A tracked mower's two-stage spur gearbox is split across its shafts. This is the half that bolts to the frame. Datum: output axis, y up, z outward from the inner face of a 4 mm frame plate.

- The plate ends at y 71. It has a 58 mm hole on the output axis, a notch 44 mm wide round the countershaft (y 65.25), and 9 mm holes at (±47, -47) and (±63, 38).
- Output bearing 42 × 12 at z -6 to 6; seal 35 × 7 at z 10 to 17.
- Countershaft bearing 28 × 8 at z -6 to 2.
- Output wheel: 110 mm, z -26 to -8.
- The other half meets it at z -30, has the same four 9 mm holes, and carries the motor at y 122.1 with 6.6 mm holes at (±37, 159.1).
- Peak: 96 N m reaction, 1.9 kN tooth force.
- Grease inside, mud outside.
- 600 a year.

At 600 a year a sand casting in A356 gives the pockets and bosses without a costly die. Walls are about 5.5 mm at the joint and the floor is 5 mm, with 2 degrees of draft.

The joint face, the bearing and seal seats and the holes are milled in one set-up, which keeps both shafts parallel. The pads that meet the frame are faced in a second.

A 54 mm spigot passes through the plate's hole and holds the output bearing and its seal. Four bosses are tapped M8 right through, so screws from the other half enter at one end and the frame's screws at the other. Two 5 mm dowels line up the halves. Above the plate the case stands free under the motor's weight, so a rib 25 mm wide runs up its outer face. A plugged M12 hole, also above the plate, lets grease in.

The model, in build123d:

```python
"""Gear case. The outer half, packed with grease and shut with liquid gasket. It is bolted fast to the side plate before the sprocket goes on."""

import math
from build123d import *

Z = Vector(0, 0, 1)


def sin(degrees):
    return math.sin(math.radians(degrees))


def cos(degrees):
    return math.cos(math.radians(degrees))


def polar(radius, degrees, about=(0, 0)):
    return about[0] + radius * cos(degrees), about[1] + radius * sin(degrees)


FIRST, SECOND = (1.25, 14, 77), (1.5, 15, 72)  # module, pinion, wheel
COUNTER_Y = SECOND[0] * (SECOND[1] + SECOND[2]) / 2
MOTOR_Y = COUNTER_Y + FIRST[0] * (FIRST[1] + FIRST[2]) / 2
SPLIT = -30
CASE_FLOOR = -6
CASE_WALL = 5
DRAFT = 2
CASE_ROOM = [(0, 0, 59), (0, COUNTER_Y, 53), (20, 150, 11), (-20, 150, 11)]
CASE_BOLTS = [(47, -47), (-47, -47), (63, 38), (-63, 38)]
CASE_DOWELS, FILLER, FILLER_THREAD = [(51, 105), (-51, 105)], (-24, 110), (12, 1.5)
MOTOR_PITCH = 74
MOTOR_BOLTS = [(a * MOTOR_PITCH / 2, MOTOR_Y + b * MOTOR_PITCH / 2) for b in (1, -1) for a in (1, -1)]
SPIGOT_D = 54
SPIGOT_L = 18
COUNTER_BOSS_D = 40
COUNTER_BOSS_L = 8


def outline(*corners):
    """A closed sketch through corners (x, y) or (x, y, fillet radius)."""
    spots, runs = [Vector(c[0], c[1]) for c in corners], []
    for k, corner in enumerate(corners):
        here, radius = spots[k], corner[2] if len(corner) > 2 else 0
        back, on = (spots[k - 1] - here).normalized(), (spots[(k + 1) % len(spots)] - here).normalized()
        half = back.get_angle(on) / 2
        reach = radius * cos(half) / sin(half)
        runs.append((here + back * reach, here + (back + on).normalized() * (radius / sin(half) - radius), here + on * reach) if radius else (here,))
    with BuildSketch() as sketch:
        with BuildLine():
            for run, following in zip(runs, runs[1:] + runs[:1]):
                if len(run) == 3:
                    ThreePointArc(*run)
                if (run[-1] - following[0]).length > 1e-6:
                    Line(run[-1], following[0])
        make_face()
    return sketch.sketch


def tangents(circles):
    """For circles (x, y, r) in anticlockwise order: the angle at which a taut band leaves each for the next."""
    return [math.degrees(math.atan2(b[1] - a[1], b[0] - a[0]) - math.acos((a[2] - b[2]) / math.dist(a[:2], b[:2]))) for a, b in zip(circles, circles[1:] + circles[:1])]


def hull(circles, grow=0):
    """The sketch inside a taut band round circles (x, y, r), taken anticlockwise."""
    circles = [(x, y, r + grow) for x, y, r in circles]
    leaves = tangents(circles)
    with BuildSketch() as sketch:
        with BuildLine():
            for k, (x, y, r) in enumerate(circles):
                start, wrap, following = leaves[k - 1], (leaves[k] - leaves[k - 1]) % 360, circles[(k + 1) % len(circles)]
                ThreePointArc(*(polar(r, start + wrap * f, (x, y)) for f in (0, 0.5, 1)))
                Line(polar(r, leaves[k], (x, y)), polar(following[2], leaves[k], following))
        make_face()
    return sketch.sketch


def turned(*profile):
    """The half section of a piece turned about z, from corners (diameter, z) or (diameter, z, fillet radius)."""
    return Plane.XZ * outline(*((p[0] / 2, *p[1:]) for p in profile))


def discs(d, centres):
    with BuildSketch() as sketch:
        with Locations(*centres):
            Circle(d / 2)
    return sketch.sketch


def slot(a, b, d):
    return hull([(*a, d / 2), (*b, d / 2)])


def level(z):
    return Plane.XY.offset(z)


ROOM, ROOM_PLAY, CASE_STOCK = [CASE_ROOM[k] for k in (0, 1, 2, 3, 1)], 0.5, 2
CASE_RIB = (25, 3)  # width at its root, and z of its top
COVE, COVED = 2, 30  # fillet at the foot of each boss wider than this


def case_boss(d, z, length):
    """A drafted boss, d across at its free end, which lies length from z."""
    return turned((0, z), (d + 2 * abs(length) * sin(DRAFT), z), (d, z + length), (0, z + length))


def boss_cove(d, end, face):
    """The fillet where a boss, d across at its end, rises from a face."""
    way, foot, reach = math.copysign(1, end - face), d + 2 * abs(end - face) * sin(DRAFT), 1.5 * COVE
    return turned((0, face - way), (foot + 2 * reach, face - way), (foot + 2 * reach, face), (foot, face, COVE), (foot - 2 * reach * sin(DRAFT), face + way * reach), (0, face + way * reach))


def case_body(floor, bosses, stock):
    """The outside of a drafted half case with its rim on the split. bosses: (places, diameter, z of the end)."""
    way = math.copysign(1, floor - SPLIT)
    rim = SPLIT - way * stock
    with BuildPart() as body:
        extrude(level(rim) * hull(ROOM, CASE_WALL + 1 + stock * sin(DRAFT)), floor + way * CASE_WALL - rim, taper=DRAFT)
        fillet(body.edges().group_by(Axis.Z)[-1 if way > 0 else 0], 5)
        for places, d, end in bosses:
            for place in places:
                revolve(Pos(*place) * case_boss(d, rim, end - rim), Axis((*place, 0), Z))
                if d > COVED:
                    revolve(Pos(*place) * boss_cove(d, end, floor + way * CASE_WALL), Axis((*place, 0), Z))
    return body.part


def case_room(floor, pockets):
    """The inside of a half case, as its core leaves it. pockets: (place, diameter, z of the end)."""
    way = math.copysign(1, floor - SPLIT)
    rim = SPLIT - way * CASE_STOCK
    with BuildPart() as room:
        extrude(level(rim) * hull(ROOM, ROOM_PLAY), floor - rim, taper=DRAFT)
        fillet(room.edges().group_by(Axis.Z)[-1 if way > 0 else 0], 2)
        for place, d, end in pockets:
            revolve(Pos(*place) * case_boss(d, floor - way, end - floor + way), Axis((*place, 0), Z))
    return room.part


OUTPUT = (0, 0)
COUNTER = (0, COUNTER_Y)
CASE_SEATS = [(OUTPUT, 42, CASE_FLOOR + 12), (OUTPUT, 35, SPIGOT_L), (COUNTER, 28, CASE_FLOOR + 8), (COUNTER, 20, CASE_FLOOR + 9.5)]  # place, diameter, z of the floor
CASE_MOUTHS = [(OUTPUT, 42, CASE_FLOOR, 1), (COUNTER, 28, CASE_FLOOR, 1), (OUTPUT, 35, SPIGOT_L, -1)]  # place, diameter, z of the face, way in
DOWEL, DOWEL_HOLE, LEAD_IN = (5, 12), 8, 0.8


def case_rib():
    """The round-ended rib that runs up the case's outer face, on a foot that lies in the wall."""
    (width, top), face, ends = CASE_RIB, CASE_FLOOR + CASE_WALL, (COUNTER, (0, MOTOR_Y + 6))
    with BuildPart() as rib:
        extrude(level(face) * slot(*ends, width), top - face, taper=4 * DRAFT)
        extrude(level(face) * slot(*ends, width + 3 * COVE), -1)
        fillet(rib.faces().filter_by(Plane.XY).sort_by(Axis.Z)[1].inner_wires()[0].edges(), COVE)
        fillet(rib.edges().group_by(Axis.Z)[-1], 1)
    return rib.part


def case_casting(stock=0):
    """Its outside and its inside."""
    bosses = [(CASE_BOLTS, 16, stock), (MOTOR_BOLTS[:2], 15, -1.5), (CASE_DOWELS, 11, -8), ([FILLER], 20, stock), ([OUTPUT], SPIGOT_D, SPIGOT_L + stock), ([COUNTER], COUNTER_BOSS_D, COUNTER_BOSS_L)]
    with BuildPart() as body:
        add(case_body(CASE_FLOOR, bosses, stock))
        add(case_rib())
    return body.part, case_room(CASE_FLOOR, [(OUTPUT, 29, SPIGOT_L - 6), (COUNTER, 19, CASE_FLOOR + 6)])


def lead_in(place, d, z, way):
    """The chamfer at the mouth of a seat that runs from the face at z toward way."""
    return revolve(Pos(*place) * turned((0, z), (d + 2 * LEAD_IN, z), (d, z + way * LEAD_IN), (0, z + way * LEAD_IN)), Axis((*place, 0), Z), mode=Mode.PRIVATE)


body, room = case_casting()
with BuildPart() as case:
    add(body)
    add(room, mode=Mode.SUBTRACT)
    for place, d, end in CASE_SEATS:
        extrude(level(CASE_FLOOR) * discs(d, [place]), end - CASE_FLOOR, mode=Mode.SUBTRACT)
    for mouth in CASE_MOUTHS:
        add(lead_in(*mouth), mode=Mode.SUBTRACT)
    for d, places, depth in ((8, CASE_BOLTS, 31), (6, MOTOR_BOLTS[:2], 31), (FILLER_THREAD[0], [FILLER], 31), (DOWEL[0], CASE_DOWELS, DOWEL_HOLE)):
        extrude(level(SPLIT) * discs(d, places), depth, mode=Mode.SUBTRACT)

result = case.part
```
